Design the adjusting needle that throttles air leaving an air cylinder's end cushion. We need 20,000 a year.

All depths count from the cap's outer face, along the needle's hole:
- A fixed ring with a 4.7 mm hole fills the first 4.5 mm. The needle must stop against its underside when fully open.
- A plain 6 mm bore runs from 4.5 to 9 mm, for a 4 x 1 mm O-ring.
- An M5 x 0.5 thread runs from 9 to 15.15 mm.
- A sharp-edged 2.5 mm seat lies at 15.9 mm. Air arrives from the side just above it.

The user turns the needle by hand through the ring, three turns from shut to open. It may never stand above the outer face. Pressure reaches 15 bar at proof. The cap is aluminium, and the air may be damp.

Fine control calls for a cone that runs true to its thread. I turn cone, thread and collar in one holding from C360 brass, which cuts cleanly and doesn't rust.

The cone has a 15° half angle and tapers from 3 to 1.2 mm. With 0.5 mm of lift a turn, the radial gap opens by 0.13 mm a turn, or 0.4 mm over the range.

A 5.8 mm collar meets the ring when open. Its groove, 4.4 mm across, squeezes the 1 mm O-ring to 0.8 mm, and the O-ring stays inside the 6 mm bore over the full travel. Even fully open, 3.9 mm of thread is engaged. Air at proof pushes with only 1.5 x 28 = 42 N.

The 4.5 mm head passes through the ring with 0.1 mm a side and lies 0.5 mm below the face when open. It has a broached socket for a 2.5 mm key, 2.2 mm deep, with nearly 0.8 mm of wall at the corners and 0.6 mm at the chamfered rim.

The model, in CadQuery:

```python
"""Cushion needle."""

from math import cos, radians, tan
import cadquery as cq

LEAD = 0.4  # usual lead-in chamfer
FINE_EDGE = 0.2
RETAINER_L = 4.5
NEEDLE_BORE_D = 6
NEEDLE_THREAD_D, NEEDLE_PITCH = 5, 0.5  # M5 x 0.5
SEAT_D, SEAT_DEPTH = 2.5, 15.9
NEEDLE_TURNS = 3  # from shut to the retainer
NEEDLE_HEAD_D, NEEDLE_HEAD_L = 4.5, 4
NEEDLE_KEY = 2.5
NEEDLE_SOCKET = NEEDLE_KEY + 0.04
NEEDLE_KEY_DEPTH, NEEDLE_PILOT_L = 2.2, 2.7
NEEDLE_COLLAR_D, NEEDLE_COLLAR_L = NEEDLE_BORE_D - 0.2, 2.7
NEEDLE_GROOVE_D, NEEDLE_GROOVE_W = 4.4, 1.3
NEEDLE_RELIEF_D, NEEDLE_RELIEF_W = 4.3, 1.1
NEEDLE_THREAD_L = 5.7  # with its relief; eight turns stay engaged when fully open
NEEDLE_STEM_D, NEEDLE_TIP_D, NEEDLE_CONE = 3, 1.2, 15
NEEDLE_TOP_OPEN = RETAINER_L - NEEDLE_HEAD_L  # depth of the head when the collar meets the retainer
NEEDLE_SEAT_AT = SEAT_DEPTH - NEEDLE_TOP_OPEN - NEEDLE_TURNS * NEEDLE_PITCH  # where the cone fills the seat
NEEDLE_CONE_AT = NEEDLE_SEAT_AT - (NEEDLE_STEM_D - SEAT_D) / 2 / tan(radians(NEEDLE_CONE))
NEEDLE_L = NEEDLE_SEAT_AT + (SEAT_D - NEEDLE_TIP_D) / 2 / tan(radians(NEEDLE_CONE))
NEEDLE_GROOVE_AT = NEEDLE_HEAD_L + NEEDLE_COLLAR_L / 2
NEEDLE_COLLAR_END = NEEDLE_HEAD_L + NEEDLE_COLLAR_L
NEEDLE_THREAD_END = NEEDLE_COLLAR_END + NEEDLE_THREAD_L
DRILL_POINT = 140


def half_section(*corners):
    """The outline (radius, z) that a turned shape is revolved from."""
    return cq.Workplane("XZ").polyline(corners).close()


def band(inner_d, outer_d, z, width):
    """The half section of a plain ring or groove that starts at z."""
    return half_section((inner_d / 2, z), (outer_d / 2, z), (outer_d / 2, z + width), (inner_d / 2, z + width))


def point_l(d, point=DRILL_POINT):
    """Length of a drill's point."""
    return d / 2 / tan(radians(point / 2))


def drilled(d, depth, point=DRILL_POINT):
    """The half section of a drilled hole from z = 0 downward."""
    return half_section((0, 0), (d / 2, 0), (d / 2, -depth), (0, -depth - point_l(d, point)))


def needle_profile():
    """(radius, z) of the needle from its tip to its head, which ends at z = 0."""
    thread_r, collar_r, head_r = NEEDLE_THREAD_D / 2, NEEDLE_COLLAR_D / 2, NEEDLE_HEAD_D / 2
    collar_end, thread_end = NEEDLE_COLLAR_END, NEEDLE_THREAD_END
    return [(NEEDLE_TIP_D / 2, -NEEDLE_L), (NEEDLE_STEM_D / 2, -NEEDLE_CONE_AT), (NEEDLE_STEM_D / 2, -thread_end),
            (thread_r - LEAD, -thread_end), (thread_r, LEAD - thread_end), (thread_r, -collar_end),
            (collar_r - FINE_EDGE, -collar_end), (collar_r, FINE_EDGE - collar_end), (collar_r, -NEEDLE_HEAD_L),
            (head_r, -NEEDLE_HEAD_L), (head_r, -FINE_EDGE), (head_r - FINE_EDGE, 0)]


groove = band(NEEDLE_GROOVE_D, NEEDLE_BORE_D, -NEEDLE_GROOVE_AT - NEEDLE_GROOVE_W / 2, NEEDLE_GROOVE_W)
relief = band(NEEDLE_RELIEF_D, NEEDLE_BORE_D, -NEEDLE_COLLAR_END - NEEDLE_RELIEF_W, NEEDLE_RELIEF_W)
socket = cq.Workplane("XY").polygon(6, NEEDLE_SOCKET / cos(radians(30))).extrude(-NEEDLE_KEY_DEPTH)

needle = (
    half_section((0, -NEEDLE_L), *needle_profile(), (0, 0))
    .revolve(360, (0, 0, 0), (0, 1, 0))
    .cut(groove.revolve(360, (0, 0, 0), (0, 1, 0)))
    .cut(relief.revolve(360, (0, 0, 0), (0, 1, 0)))
    .cut(drilled(NEEDLE_KEY, NEEDLE_PILOT_L).revolve(360, (0, 0, 0), (0, 1, 0)))
    .cut(socket)
)

result = needle
```
